A crank gear steps a slotted wheel by means of a pin, and this shaft carries the gear. Heights are from the top face of the lower bearing.

- Two ball bearings with 8 mm bores, 6 long: the lower below height 0, the upper from 24.0 upwards.
- The gear is 9 thick, with a ground bore of 10.00, and its underside is at 1. It must not shift or tilt on the shaft.
- The gear is driven at its rim and carries the pin itself, so the shaft passes on no torque. At peak the tooth force is 52 N at height 5.5, and the pin's force 71 N at 13.8.
- The slotted wheel's tips sweep to within 5 mm of the shaft's axis, between heights 10.7 and 16.8.
- It turns at up to 80 rpm in a greased space under a food area.
- One per machine, 1,000 machines a year.

With no torque to pass on, the shaft needs neither flat nor key. A press fit is enough: the seat is 10.02 mm for the 10.00 mm bore, and a collar 12 mm across and 1 mm thick sets the gear's height and squares it.

The slotted wheel decides the rest. Its tips come within 5 mm of the axis, just where a 10 mm shaft would touch. So a neck of 8 mm runs from height 10 to 19 and leaves 1 mm.

The neck must not spoil the press fit. The collar lets the gear on only from the top, so the land above the neck goes through the bore first. At 10.02 mm, like the seat, it would have to be forced through, and then a sharp upper edge on the seat could shave off some of the 0.02 mm that holds the gear. So the land from 19 to 23.8 is 9.9 mm, which passes the bore with 0.1 mm to spare, and the seat has a 0.4 mm chamfer at height 10 to lead the gear on. The seat still grips 8.6 of the gear's 9 mm.

The neck is also the weakest section. The upper bearing carries about 55 N, 17 mm away: 55 × 17 / 50 mm³ = 19 MPa, which is little for stainless 303. That steel also turns freely and does not rust under a washed area.

Both ends are 8 mm journals, 6.5 long. The upper shoulder is at 23.8, which leaves about 0.2 mm of end play. All of it is turned from 12.7 mm bar.

The model, in build123d:

```python
"""Index shaft."""

from build123d import *

def outline(*points):
    """A polygon; a third number rounds that corner."""
    with BuildSketch() as sketch:
        with BuildLine():
            Polyline([p[:2] for p in points], close=True)
        make_face()
        for p in points:
            if len(p) > 2:
                fillet(sketch.vertices().sort_by_distance((p[0], p[1], 0))[0], p[2])
    return sketch.sketch


def turned(*points, mode=Mode.ADD):
    """Revolves (radius, z) points about z; a third number rounds that corner."""
    revolve(Plane.XZ * outline(*points), Axis.Z, mode=mode)


def shaft(steps, grooves=(), chamfer=0.4):
    """Adds a turned shaft: (diameter, from, to) steps along z, and (diameter, from, to) grooves."""
    points = [(0, steps[0][1])]
    for k, (d, z0, z1) in enumerate(steps):
        before, after = steps[k - 1][0] if k else 0, steps[k + 1][0] if k + 1 < len(steps) else 0
        points += [(d / 2 - chamfer, z0), (d / 2, z0 + chamfer)] if d - before > 2 * chamfer else [(d / 2, z0)]
        for g, g0, g1 in grooves:
            points += [(d / 2, g0), (g / 2, g0), (g / 2, g1), (d / 2, g1)] if z0 < g0 < z1 else []
        points += [(d / 2, z1 - chamfer), (d / 2 - chamfer, z1)] if d - after > 2 * chamfer else [(d / 2, z1)]
    turned(*points, (0, steps[-1][2]))


INDEX_SEAT = 1
INDEX_FACE = 9
INDEX_SHAFT = [(8, -6.5, 0), (12, 0, INDEX_SEAT), (10.02, INDEX_SEAT, INDEX_SEAT + INDEX_FACE),
               (8, INDEX_SEAT + INDEX_FACE, 19),  # the neck lets the Geneva wheel's tips pass
               (9.9, 19, 23.8),  # the land passes freely through the gear's bore
               (8, 23.8, 30.3)]

with BuildPart() as part:
    shaft(INDEX_SHAFT)

result = part.part
```
